Needed: 1,200 a year, two per coffee table. It is the front wall of a drawer box, and a separate face board is fixed ahead of it. That board must be adjustable by 2 mm in every direction across its face, from inside the drawer.

Measure from the middle of the box's width, its lower edge and its front end.
- Sides: 120 high, inner faces 443.3 apart. Each has holes for two 3.5 x 35 screws, 10.5 behind the front end, at heights 28 and 92; 20 of each screw reaches this wall.
- Bottom: a loose panel 6 thick before lacquer, underside 9.7 above the lower edge. It must be held down as well as up.
- Face board: pilots for 4 mm screws with 14 mm washer heads, 160 either side of the middle, at heights 44 and 92.

The drawer carries 100 N and is pulled with up to 40 N.

The side screws enter 10.5 behind the front end. In 15 mm board they would run only 4.5 from the inner face, so this wall is 18 thick and leaves 7.5. Their pilots are 2.5 wide and 22 deep, which gives 2 beyond the screw tips; the drill has to be backed out once on the way.

Adjustment comes from four plain 8 mm holes round the 4 mm screws, which gives 2 mm each way. At full offset a 14 mm washer head still covers its hole by 1.

A groove 6.6 wide and 6 deep traps the bottom from above and below, with room for lacquer and for the thickest board. It runs the whole length, so the router cuts it in one straight pass, on the same face as the adjusting holes. The wall is MDF, 443.3 x 120, lacquered.

CAD program (CadQuery, mm):

```python
"""Drawer inner front.

Drawn flat, with x across the box, y up and z toward the inside of the drawer. The origin is the middle
of the inner face, so the lower edge lies at y = -60 and the front end of the box at z = -18.
"""

import cadquery as cq

LENGTH = 1100
OVERHANG = 25
END_T = 18
BOARD = 15
BOX_H = 120
INNER_T = 18
GROOVE_W, GROOVE_DEPTH, GROOVE_UP = 6.6, 6, 13  # takes the thickest board, painted
SLIDE_SPACE = 13.1  # the slide floats from 12.7 to 13.5, which takes up board and paint
PITCH = 32
AXIS = BOARD / 2
PILOT_D = 2.5
LONG_PILOT = 22
ADJUST_D = 8
FRONT_SCREW_X, FRONT_SCREW_ZS = 160, (-16, 32)
INNER_L = LENGTH - 2 * (OVERHANG + END_T)
BOX_W = (INNER_L - BOARD) / 2 - 2 * SLIDE_SPACE
BOX_INNER = BOX_W - 2 * BOARD
GROOVE_Y = GROOVE_UP - BOX_H / 2


def pair(offset):
    return -offset, offset


length = BOX_INNER
thickness = INNER_T

wall = (
    cq.Workplane("XY")
    .rect(length, BOX_H)
    .extrude(-thickness)
    .moveTo(0, GROOVE_Y)
    .rect(length, GROOVE_W)
    .cutBlind(-GROOVE_DEPTH)
    # From inside the drawer, through the inner front into the front.
    .pushPoints([(x, y) for x in pair(FRONT_SCREW_X) for y in FRONT_SCREW_ZS])
    .hole(ADJUST_D)
)

# Pilots in the ends for the screws through the drawer sides
pilots = (
    cq.Workplane("YZ", origin=(-length / 2, 0, 0))
    .pushPoints([(y, -AXIS) for y in pair(PITCH)])
    .circle(PILOT_D / 2)
    .extrude(LONG_PILOT)
)

result = wall.cut(pilots).cut(pilots.mirror("YZ"))
```
